This is the landing leg under the right rear motor of a quadcopter. Measure from the motor's seat, along the motor's axis, which leans 3 degrees outboard. The ground is 68 mm below.

The arm ends in a ring 46.5 mm across, 9.5 mm below the seat. Under it a spigot goes down to 13.5 mm and tapers from 43.7 mm to 41.5 mm across. Two bosses end 16 mm below the seat, 12.5 mm inboard and 12.5 mm fore and aft of the axis; they take 2.9 mm screws from below. The arm's beam, 17 mm wide, comes in from inboard, 17.5 degrees towards the nose, and reaches about 13 mm below the seat.

The leg also houses a lamp board of 9 x 16 x 1 mm that shines outboard, and an upright antenna, 5 mm across and 36 long. A rubber pad of 12 x 24 x 1.5 mm goes underneath. Rain runs in through the motor. Loaded, the aircraft weighs 8.5 kg and may touch down on two legs at 3 g, so count on 125 N a leg. Yearly need: 800.

Two things shape this leg: it must slip over the spigot, and a driver must reach the screws from below. So it starts as a cup 46.5 mm across, notched for the beam. Its walls are 1.2 mm thick at the rim; the inside leans to leave the mould, so the nose side grows to about 3 mm lower down. About 22 mm below the seat its inboard side steps back, and only a slim hollow foot of about 17 x 30 mm goes on to the ground. The screw heads, 12.5 mm inboard, lie in the open beside it, under floors 3 mm thick.

I mould it in PC-ABS. The foot stands outboard and aft of the motor, so the leg slants, and the mould opens along that slant of 14 degrees. Two inner rails carry the lamp board behind a 2 x 9 mm slot, and a socket 7 mm deep holds the antenna's foot.

The pad sits in a recess 0.8 mm deep and stands 0.7 mm proud, so rubber meets the ground first. A 3 mm hole facing aft, just above the inner floor, lets the rain out.

The part in FreeCAD (millimetres):

```python
"""Rear right leg."""

import math
import FreeCAD as App
import Part
from FreeCAD import Vector

DRAFT = 0.01
CLEAR_BIG = 3.3
HEAD_ROOM_BIG = 6.2
REAR = dict(hinge=(57, 103, 69), heading=17.5, droop=-4, lean=4, reach=203.5, seat=68, cant=3, cup=22, screws=[(-12.5, 12.5), (-12.5, -12.5)], screw_z=-16, foot=(12, 13.5), waist=3, keel=0.55,
            beam_end=(184, 8.5, -16, -26))
BEAM_RUN_ON = 2.4
POD_D = 46.5
BAND_H = 9.5
LEG_WALL = 1.2
LEG_TAPER_Z = -16
SLANT = 0.27
LEG_BOSS_D = 8.6
LEG_FLOOR = 3
FOOT, FOOT_PAD, FOOT_PAD_T, FOOT_PAD_OUT, FOOT_T = (17, 30), (12, 24), 1.5, 0.7, 1.6
LEG_LAMP, LEG_TILT = (17, -25), 14  # a leg leaves its mould at this angle to the motor's axis
RAIL_AT = 3.7
RAIL_T = 1.2
RAIL_TOP = 8
ANTENNA_D = 5
ANTENNA_SOCKET = (7.6, 7)
ARM_DRAIN_D = 3
ARM_DRAIN_SILL = 0.2
X, Y, Z = Vector(1, 0, 0), Vector(0, 1, 0), Vector(0, 0, 1)


def pos(x, y, z):
    return App.Placement(Vector(x, y, z), App.Rotation())


def rot(axis, angle):
    return App.Placement(Vector(0, 0, 0), App.Rotation(axis, angle))


def placed(shape, at):
    return shape.transformed(at.toMatrix())


def merged(shape):
    """The shape with the faces joined that lie on one surface, freeform ones too."""
    unify = Part.ShapeUpgrade.UnifySameDomain(shape, True, True, True)
    unify.build()
    return unify.shape()


def cut(shape, *tools):
    return merged(shape.cut(list(tools)))


def disc(d, x, y, z):
    return Part.Wire([Part.Circle(Vector(x, y, z), Z, d / 2).toShape()])


def whole(half):
    """A half outline on +x, and its mirror image."""
    return list(half) + [(-p[0], *p[1:]) for p in half[::-1] if p[0]]


def inset(points, wall):
    """An anticlockwise polygon with each side moved in by wall."""
    out = []
    for k, p in enumerate(points):
        at = Vector(p[0], p[1], 0)
        before, after = points[k - 1], points[(k + 1) % len(points)]
        a = (at - Vector(before[0], before[1], 0)).normalize()
        b = (Vector(after[0], after[1], 0) - at).normalize()
        moved = at + Vector(-a.y - b.y, a.x + b.x, 0) * (wall / (1 + a.dot(b)))
        out.append((moved.x, moved.y))
    return out


def bar(points, a, b):
    """A polygon of (y, z) points, extruded from a to b along x."""
    corners = [Vector(a, y, z) for y, z in points]
    return Part.Face(Part.makePolygon(corners + corners[:1])).extrude(Vector(b - a, 0, 0))


def facets(wires):
    """A ruled loft through wires."""
    return Part.makeLoft(wires, True, True)


def hinge_of(arm):
    """In the arm's coordinates: the fold's axis is its z, the beam runs along its x. It leans so that thrust presses the arm on its open stop."""
    return rot(Y, arm["droop"]) * rot(X, arm["lean"])


def seat_of(arm):
    """The front rotors stand upright, and the rear ones are canted along their arms. None leans with its hinge, which would work against its drag torque in yaw."""
    return pos(arm["reach"], 0, arm["seat"] - arm["hinge"][2]) * rot(Y, arm["cant"])


def leg_of(arm):
    return seat_of(arm) * rot(Z, -arm["heading"])


def place_of(arm):
    return pos(*arm["hinge"]) * rot(Z, arm["heading"])


def floor_of(arm):
    """In the leg's coordinates: the middle of the foot on the ground."""
    leg = place_of(arm) * leg_of(arm)
    middle = leg.multVec(Vector(*arm["foot"], -arm["seat"]))
    return leg.inverse() * pos(middle.x, middle.y, 0)


def antenna_of(arm):
    spot = floor_of(arm).multVec(Vector(0, 0, FOOT_PAD_T + FOOT_T + 1))
    return pos(spot.x, spot.y, spot.z) * rot(X, LEG_TILT)


def rails_of():
    """In the leg's coordinates: the rails' face, at the lamp."""
    return pos(LEG_LAMP[0], 0, LEG_LAMP[1]) * rot(X, LEG_TILT) * rot(Y, math.degrees(DRAFT))


def leg_section(arm, z, flat, wall=0):
    """The leg z below the motor's seat: a circle that runs into the foot's oval, flattened on the inner side at x = flat. The inside leans from its very top, to leave the mould."""
    share = max(0, (LEG_TAPER_Z - z) / (arm["seat"] + LEG_TAPER_Z))
    lean = SLANT / 2 * (-BAND_H - max(z, LEG_TAPER_Z)) if wall > 0 else 0
    points = []
    for k in range(32):
        angle = math.radians(90 + 360 * k / 32)
        c, s = math.cos(angle), math.sin(angle)
        full = (abs(c) ** 2.6 + abs(s) ** 2.6) ** (-1 / 2.6)
        x, y = (((POD_D / 2 - wall - lean) * t + aside) * (1 - share) + (middle + (size / 2 - wall) * t * full) * share
                for t, aside, middle, size in zip((c, s), (0, lean), arm["foot"], FOOT))
        edge = flat + wall
        points.append(Vector(edge + 1.5 * math.log1p(math.exp((x - edge) / 1.5)), y, z))
    curve = Part.BSplineCurve()
    curve.interpolate(Points=points, PeriodicFlag=True, Parameters=[float(k) for k in range(33)])
    return Part.Wire([curve.toShape()])


def leg_room(arm):
    cup, w, (socket_d, socket_h), antenna = -arm["cup"], arm["waist"], ANTENNA_SOCKET, antenna_of(arm)
    levels = [(1 - BAND_H, -60), (LEG_TAPER_Z, -60), (cup + 3.5, -60), (cup + 2, -19), (cup + 1, w - 9), (cup - 2.5, w - 7), (cup - 8, w - 5.5), (-arm["seat"] - 2, arm["foot"][0] - FOOT[0] / 2 - 1)]
    room = facets([leg_section(arm, z, flat, LEG_WALL) for z, flat in levels])
    room = cut(room, placed(Part.makeBox(60, 60, 10 + FOOT_PAD_T + FOOT_T, Vector(-30, -30, -10)), floor_of(arm)))
    for x, y in arm["screws"]:  # the bosses run out in the wall
        foot = LEG_BOSS_D + 2 * SLANT * (arm["screw_z"] - cup + 1)
        room = cut(room, facets([
            disc(LEG_BOSS_D, x, y, arm["screw_z"]),
            disc(foot, x, y, cup - 1),
            disc(foot + 0.5, x, y + 12 * math.tan(math.radians(LEG_TILT)), cup - 13),
        ]))
    for y in (-RAIL_AT, RAIL_AT):
        rail = bar([(y + s * (RAIL_T / 2 + DRAFT * (RAIL_TOP - z)), z) for s, z in ((1, RAIL_TOP), (-1, RAIL_TOP), (-1, -90), (1, -90))], 0, 10)
        room = cut(room, placed(rail, rails_of()))
    socket = Part.makeCone(socket_d / 2 + 0.15, socket_d / 2, socket_h + 3, Vector(0, 0, -3))
    room = cut(room, placed(socket, antenna))
    hole = Part.makeCone(ANTENNA_D / 2 + 0.05, ANTENNA_D / 2 + 0.15, socket_h)
    return merged(room.fuse(placed(hole, antenna)))


def beam_notch(arm):
    """In the leg's coordinates: room for the end of the beam."""
    s, half, crease, bottom = arm["beam_end"]
    section = whole([(half * arm["keel"], bottom), (half, crease), (half + 12 * SLANT, crease + 12)])
    notch = bar(inset(section, -0.3), s - 9, s + BEAM_RUN_ON + 0.4)
    return placed(notch, leg_of(arm).inverse() * hinge_of(arm) * pos(0, 0, -0.2))


def lamp_slot():
    x, z = LEG_LAMP[0] + 2, LEG_LAMP[1]
    low, high = z - 3.5, z + 3.5
    a, b, c, d = Vector(x, 1, low), Vector(x, 1, high), Vector(x, -1, high), Vector(x, -1, low)
    profile = Part.Wire([
        Part.LineSegment(a, b).toShape(),
        Part.Arc(b, Vector(x, 0, high + 1), c).toShape(),
        Part.LineSegment(c, d).toShape(),
        Part.Arc(d, Vector(x, 0, low - 1), a).toShape(),
    ])
    return Part.Face(profile).extrude(Vector(30 - x, 0, 0))


def leg_moulding(arm):
    cup, w, floor = -arm["cup"], arm["waist"], floor_of(arm)
    levels = [(-BAND_H, -60), (LEG_TAPER_Z, -60), (cup + 2.5, -60), (cup + 0.7, -21.5), (cup, -18.5), (cup - 0.8, w - 10), (cup - 3, w - 7), (cup - 8, w - 5.5), (-arm["seat"] - 2, arm["foot"][0] - FOOT[0] / 2 - 1)]
    leg = facets([leg_section(arm, z, flat) for z, flat in levels])
    leg = cut(leg, placed(Part.makeBox(60, 60, 10 + FOOT_PAD_OUT, Vector(-30, -30, -10)), floor))
    leg = cut(leg, leg_room(arm))
    leg = cut(leg, placed(facets([foot_sketch(0.7, 0), foot_sketch(0.15, FOOT_PAD_T)]), floor))
    leg = cut(leg, beam_notch(arm))
    root, tip, r = arm["screw_z"] - LEG_FLOOR, cup - 5, (HEAD_ROOM_BIG - 0.2) / 2
    leg = cut(leg, *[Part.makeCone(r, r + SLANT * (root - tip), root - tip, Vector(x, y, root), -Z) for x, y in arm["screws"]])
    return cut(leg, lamp_slot())


def leg_holes(arm):
    depth = LEG_FLOOR + 0.5
    holes = [Part.makeCylinder(CLEAR_BIG / 2, depth, Vector(x, y, arm["screw_z"] - depth)) for x, y in arm["screws"]]
    drain = Part.makeCylinder(ARM_DRAIN_D / 2, 6, Vector(0, FOOT[1] / 2 + 1, FOOT_PAD_T + FOOT_T + ARM_DRAIN_SILL + ARM_DRAIN_D / 2), -Y)
    return holes + [placed(drain, floor_of(arm))]


def make_rear_left_leg():
    leg = leg_moulding(REAR)
    for hole in leg_holes(REAR):
        leg = cut(leg, hole)
    return leg


def foot_sketch(more, z):
    """The foot pad's outline, a slot along y, grown by more."""
    r, half = FOOT_PAD[0] / 2 + more, (FOOT_PAD[1] - FOOT_PAD[0]) / 2
    a, b, c, d = Vector(r, half, z), Vector(-r, half, z), Vector(-r, -half, z), Vector(r, -half, z)
    return Part.Wire([
        Part.Arc(a, Vector(0, half + r, z), b).toShape(),
        Part.LineSegment(b, c).toShape(),
        Part.Arc(c, Vector(0, -half - r, z), d).toShape(),
        Part.LineSegment(d, a).toShape(),
    ])


piece = make_rear_left_leg()

result = piece.mirror(Vector(0, 0, 0), Y)
Part.show(result)
```
